This link joins a robot's elbow to a wrist that is held from one side.

Datum: the elbow's centre; z runs toward the wrist, y to the side where the wrist is held.

- Elbow end, at z = 84: a drive's output ring, 80 mm in diameter, enters 17 mm. Twelve M3 screws on a 74 mm circle and a 3 mm dowel midway between two of them, 38° from x toward y, come from the drive. Inside a 65 mm circle the drive carries a circuit board with its plug, which reach 7.4 mm further in and must stay free. The elbow's rim has a zero notch on the side of -y; the link needs one to match, at y = -50.
- Wrist end, centred on y = 146, z = 491: a housing of 102 mm diameter with a 66 mm spigot 3 mm high, eight M6 threads on an 82 mm circle, the first 22.5° from x, and a 5 mm dowel on that circle at x = 41.
- Keep clear of the wrist, whose ends turn about the line x = 0, z = 559, within 130 mm of it and 60 mm to each side of y = 0.
- A cable with an 11 × 6.5 mm plug passes through.
- Loads: 163 N m bending, 50 N m twist.
- The maker cannot get castings from metal moulds.
- 600 a year.

The two ends are 146 mm out of line and a cable must pass between them, so I cast the link in A356 as a hollow S round one sand core. The mould parts in the plane of the bend.

From 100 mm across at the elbow the link narrows to 54.6 mm, with a 4 mm wall. There 163 N m gives 163,000 / 7,500 = 22 MPa, low for this alloy, and the 46.6 mm bore passes the plug easily. Where the wrist's space begins, at z = 429, the link already stands more than 100 mm aside and clears it.

At the wrist end the neck flares to 102 mm. The M6 screws sit outside the neck and go in from behind, through 7 mm holes with 5 mm of metal under low heads. Their seats are cut flat, because the flare would leave them sloping. The link's own bend stands behind two of them, so a back spot-facer goes in through the holes from the wrist's side and cuts as it is drawn back.

Both ends are milled: the 80.14 mm recess for the output ring, with its threads and dowel hole, and the 66 mm pilot bore with the second dowel hole.

The model, in build123d:

```python
"""Forearm."""

import functools
import math
from dataclasses import dataclass
from build123d import *

WRIST_OFFSET = 146  # y of the wrist end's middle
J4 = 38  # angle of the elbow end's dowel, from x toward y
SEAT_PLAY = 0.14  # on the diameter, where a cartridge enters a casting
LEAD_IN = 0.5
REAM_RUN_ON = 1  # the drill goes so much deeper
BOLTS = 12  # in each bolt circle of a joint
BOARD = 1.6
PITCH = {2: 0.4, 2.5: 0.45, 3: 0.5, 4: 0.7, 5: 0.8, 6: 1, 8: 1.25}
ZERO_MARK = (2, 4)  # width and length of the notches on both sides of a joint


@dataclass(frozen=True)
class Harness:
    """Loose cores on a ring, as they stand in a cable bush."""

    name: str
    core: float  # diameter of a power core
    plus: tuple  # angles of the motor rail's cores; the return's mirror them
    control: float  # angle of the control lead; the torque sensor's lead mirrors it
    ring: tuple  # radius in the bush, and where the cores lie together
    lug: tuple  # ring terminal: mm2, palm's width and thickness, reach from the screw, barrel's diameter and length

    angles = property(lambda h: (*h.plus, *(-angle for angle in h.plus), h.control))
    sizes = property(lambda h: (h.core,) * 2 * len(h.plus) + (CONTROL_LEAD,))
    radius = property(lambda h: h.ring[1] + h.core / 2)


FEEDER = Harness("Feeder", core=2.7, plus=(45,), control=135, ring=(2.4, 1.95), lug=(2.5, 8, 1.6, 14, 4.2, 7))  # one core of 2.5 mm2 a pole
CONTROL_LEAD = 2.7


@dataclass(frozen=True)
class Cartridge:
    """One size of joint. z = 0 is the torque disc's face on the driven link; +z runs through gear and motor to the boards."""

    size: int  # of the strain wave gear
    ratio: int
    bolt: int  # thread of the three bolt circles
    disc: tuple  # thickness, hub radius, inner radius of the rim, spoke width, beam width
    ring: tuple  # crossed roller bearing: bore, race, outside, outer ring's width, outer bolt circle
    seam: float  # where the driven link ends
    spline: tuple  # circular spline: outside, width, bolt circle
    cup: tuple  # flexspline: length before the teeth, boss, boss thickness, bore, bolt circle, thread
    housing: tuple  # motor housing: outside, flange, flange thickness, mounting circle, front wall
    motor: tuple  # outside, stack, end winding, stator bore, rotor bore, slots, poles
    bearing: tuple  # motor bearings: bore, outside, width
    spring: tuple  # wave spring behind the rear one: waves in a turn, thickness
    seal: tuple  # shaft seal: outside, width
    shaft: tuple  # motor shaft: bore, seat of its magnet ring
    tube: tuple  # cable tube: outside, bore
    tube_seal: tuple  # in the wave generator's nose: outside, width
    tube_seat: float  # outside of the tube's rear bearing
    brake: tuple  # outside, height, screw circle
    lead: float  # diameter of the motor's lead
    lead_cores: tuple  # its loose cores: their diameter, then circle and count of each layer
    board: tuple  # drive board: outside, hole for the cable bush
    screws: tuple  # lengths: rim, spline, mounting, cup, carrier
    dowel: float  # length; it is as thick as the bolts
    gauge_board_x: float
    harness: tuple  # the one through the link, and the one through the joint
    terminals: tuple  # thread, radius and angle on the drive board: motor rail, return, and on the large board the feeder's motor rail, behind its fuse
    control_sockets: tuple  # x, y, angle, for each harness
    gauge_socket: tuple  # x, y, angle
    motor_socket: tuple  # size, with its plug

    rim = property(lambda j: j.disc[0] - DISC_STEP)
    spline_z = property(lambda j: j.disc[0] + j.cup[0])
    front_z = property(lambda j: j.spline_z + j.spline[1])
    seat_z = property(lambda j: j.front_z + j.housing[2])
    wall_z = property(lambda j: j.front_z + j.housing[4])
    stack_z = property(lambda j: j.wall_z + 1 + j.motor[2])
    plate_z = property(lambda j: j.stack_z + j.motor[1] + j.motor[2] + 2)
    plate = property(lambda j: j.bearing[2] + WAVE_SPRING + 2)
    brake_z = property(lambda j: j.plate_z + j.plate)
    carrier_z = property(lambda j: j.brake_z + BRAKE_FLANGE)
    shaft_end = property(lambda j: j.brake_z + j.brake[1] + 1 + ENCODER_RING)
    reader_z = property(lambda j: j.shaft_end + READ_GAP)
    tube_end = property(lambda j: j.reader_z + BOARD + READ_GAP + ENCODER_RING)
    tube_bearing = property(lambda j: (j.tube[0], j.tube_seat, TUBE_BEARING))
    tube_bearing_z = property(lambda j: j.tube_end - ENCODER_RING - RING_HUB - TUBE_BEARING)
    board_z = property(lambda j: j.tube_end + BOARD_SPACER)
    register = property(lambda j: j.motor[0] + 1)  # the motor housing's bore for rear plate and carrier
    cam_bore = property(lambda j: j.bearing[0] - 1)
    opening = property(lambda j: j.ring[4] / 2 - 1.5 * j.bolt)  # radius of the cable way in the driven link
    thread = property(lambda j: j.screws[0] - j.ring[3] - j.disc[0] + 1.5)  # depth of its tapped holes
    shelf = property(lambda j: j.screws[2] - j.housing[2])  # thickness of the flange that carries the cartridge


WAVE_SPRING = 3
BRAKE_FLANGE = 2
BOARD_SPACER = 3
READ_GAP = 2.7  # magnet ring to the reader's board; the heads stand 0.5 from the rings
ENCODER_RING, RING_HUB = 4, 1
TUBE_BEARING = 4  # width of the cable tube's rear bearing
DISC_STEP = 1.5  # the output bearing's outer ring sits over it
DISC_DOWEL = 180
SMALL = Cartridge(size=17, ratio=100, bolt=3, disc=(8, 18, 29, 9, 6), ring=(47, 64, 80, 16, 74), seam=17, spline=(60, 6.5, 54), cup=(17, 29, 5.5, 14.5, 21, 4),
                  housing=(66, 79, 6, 73, 12), motor=(60, 10, 4.5, 43, 33, 18, 20), bearing=(17, 30, 7), spring=(4.5, 0.45), seal=(23, 3), shaft=(13, 15),
                  tube=(12, 10), tube_seal=(18, 3), tube_seat=18, brake=(44, 15, 52), lead=4, board=(64, 10), screws=(30, 20, 12, 12, 30), dowel=12,
                  gauge_board_x=18, gauge_socket=(-5.7, -22.5, 90), motor_socket=(12.7, 4.4, 17), lead_cores=(1.7, (2.1, 3)),
                  harness=(FEEDER, FEEDER), terminals=((3, 25, 50), (4, 25, -50)), control_sockets=((4.3, -24.5, 180), (1.5, 24.5, 0)))
WALL = 4
FOREARM_ROWS = ((0, 84, 50), (0, 98, 47.6), (0.5, 122, 43.3), (1, 150, 38.4), (3, 183, 33.6), (12, 220, 30), (31, 260, 28.5), (59, 302, 28.3), (87, 343, 28),
                (115, 384, 27.6), (137, 420, 27.3), (144.6, 446, 28.3), (145.8, 462, 30.3), (146, 472, 34), (146, 479, 40.5), (146, 484, 47.5), (146, 487, 50.2), (146, 491, 51))
FOREARM_BOLTS, FOREARM_CIRCLE, FOREARM_SEAT, FOREARM_HOLE = 8, 82, 5, 7
FOREARM_SPOT = (10.4, 13)
FOREARM_DOWEL = (5, 12, 5)  # diameter, length, how far it enters the forearm
FOREARM_PILOT = (66, 3)
FOREARM_WAY = 48
FLIP = Rot(180, 0, 0)
UP = (Align.CENTER, Align.CENTER, Align.MIN)
DOWN = (Align.CENTER, Align.CENTER, Align.MAX)


def broken(points):
    """The corners of a half section; a third number chamfers that corner."""
    out = []
    for before, point, after in zip([points[-1], *points], points, [*points[1:], points[0]]):
        if len(point) == 2:
            out.append(point)
            continue
        for other in (before, after):
            share = point[2] / math.dist(point[:2], other[:2])
            out.append((point[0] + (other[0] - point[0]) * share, point[1] + (other[1] - point[1]) * share))
    return out


def half_section(points):
    """The sketch of a turned piece, from (radius, z) corners."""
    return Face(Wire.make_polygon([(r, 0, z) for r, z in broken(points)]))


def circle_of(diameter, count, z=0.0, start=0.0):
    return [Rot(0, 0, start + 360 * k / count) * Pos(diameter / 2, 0, z) for k in range(count)]


def tapped(thread, depth):
    """Half section of a blind tapped hole below z = 0, with the tap drill's run-on and point."""
    core, end = (thread - PITCH[thread]) / 2, depth + 2 * PITCH[thread]
    return half_section([(0, 0), (thread / 2, 0), (thread / 2, -depth), (core, -depth), (core, -end), (0, -end - 0.6 * core)])


def reamed(size, depth):
    """Half section of a blind dowel hole below z = 0."""
    drill, end = size / 2 - 0.1, depth + REAM_RUN_ON
    return half_section([(0, 0), (size / 2, 0), (size / 2, -depth), (drill, -depth), (drill, -end), (0, -end - 0.6 * drill)])


def holes(section, places):
    """A hole of this half section at each place."""
    cutter = Solid.revolve(section, 360, Axis.Z)
    return [cutter.moved(place) for place in places]


def zero_mark(place):
    """A notch in a rim; the place lies on the rim's edge, with x outward and z into the piece."""
    width, length = ZERO_MARK
    with BuildPart() as notch:
        with BuildSketch(Plane(place * Pos(width, 0))):
            SlotCenterToCenter(2 * width, width)
        extrude(amount=length)
    return notch.part


def forearm_sections(rows):
    """Circles square to the forearm's middle line, level at both ends."""
    middle = [Vector(0, y, z) for y, z, _ in rows]
    ways = [Vector(0, 0, 1), *((b - a).normalized() + (c - b).normalized() for a, b, c in zip(middle, middle[1:], middle[2:])), Vector(0, 0, 1)]
    return [Face(Wire.make_circle(row[2], Plane(at, x_dir=(-1, 0, 0), z_dir=way))) for row, at, way in zip(rows, middle, ways)]


@functools.cache
def forearm_skin():
    with BuildPart() as skin:
        loft(forearm_sections(FOREARM_ROWS))
    return skin.part


def recess_section(j):
    """The seat of a torque disc in the link that it drives, in the cartridge's coordinates."""
    r = (j.ring[2] + SEAT_PLAY) / 2
    return half_section([(0, 0), (r, 0), (r, j.seam - LEAD_IN), (r + LEAD_IN, j.seam), (0, j.seam)])


def rim_places(j, z=0.0):
    return circle_of(j.ring[4], BOLTS, z, 180 / BOLTS)


def disc_dowel_place(j, z=0.0):
    return Rot(0, 0, DISC_DOWEL) * Pos(j.ring[4] / 2, 0, z)


def dowel_depth(j):
    return j.dowel - j.rim + 0.5


def output_seat(j, place):
    """Recess, tapped holes and dowel hole for a cartridge's output."""
    return (holes(recess_section(j), [place]) + holes(tapped(j.bolt, j.thread), [place * p for p in rim_places(j)])
            + holes(reamed(j.bolt, dowel_depth(j)), [place * disc_dowel_place(j)]))


def forearm_bolt_places(z=0.0):
    return circle_of(FOREARM_CIRCLE, FOREARM_BOLTS, z, 180 / FOREARM_BOLTS)


def forearm_dowel_place(z=0.0):
    return Pos(FOREARM_CIRCLE / 2, 0, z)


FOREARM_FACE = Pos(0, 0, FOREARM_ROWS[0][1] + SMALL.seam) * Rot(0, 0, 180 + J4) * FLIP
FOREARM_END = Pos(0, WRIST_OFFSET, FOREARM_ROWS[-1][1]) * FLIP
FOREARM_MARK = Rot(0, 0, -90) * Pos(FOREARM_ROWS[0][2], 0, FOREARM_ROWS[0][1])


@functools.cache
def forearm_room():
    """The cored inside, run out through both ends."""
    rows = [(0, FOREARM_FACE.position.Z + SMALL.thread + 5, 44.8), *FOREARM_ROWS[3:12], (WRIST_OFFSET, 470, FOREARM_WAY / 2 + WALL + 1)]
    with BuildPart() as room:
        loft(forearm_sections([(y, z, r - WALL) for y, z, r in rows]))
        with Locations((0, 0, rows[0][1] + 1)):
            Cylinder(SMALL.opening, 80, align=DOWN)
        with Locations((0, WRIST_OFFSET, rows[-1][1] - 1)):
            Cylinder(FOREARM_WAY / 2, 70, align=UP)
    return room.part


skin, room, mark = forearm_skin(), forearm_room(), zero_mark(FOREARM_MARK)
with BuildPart() as part:
    add(skin)
    add([room, mark], mode=Mode.SUBTRACT)
    add(output_seat(SMALL, FOREARM_FACE), mode=Mode.SUBTRACT)
    r, deep = FOREARM_PILOT[0] / 2, FOREARM_PILOT[1] + 0.5
    add(holes(half_section([(0, 0), (r + LEAD_IN, 0), (r, LEAD_IN), (r, deep), (0, deep)]), [FOREARM_END]), mode=Mode.SUBTRACT)
    with Locations([FOREARM_END * p for p in forearm_bolt_places(FOREARM_SEAT)]):
        Cylinder(FOREARM_HOLE / 2, FOREARM_SEAT, align=DOWN, mode=Mode.SUBTRACT)
        Cylinder(FOREARM_SPOT[0] / 2, FOREARM_SPOT[1], align=UP, mode=Mode.SUBTRACT)
    add(holes(reamed(FOREARM_DOWEL[0], FOREARM_DOWEL[2] + 0.5), [FOREARM_END * forearm_dowel_place() * FLIP]), mode=Mode.SUBTRACT)

result = part.part
```
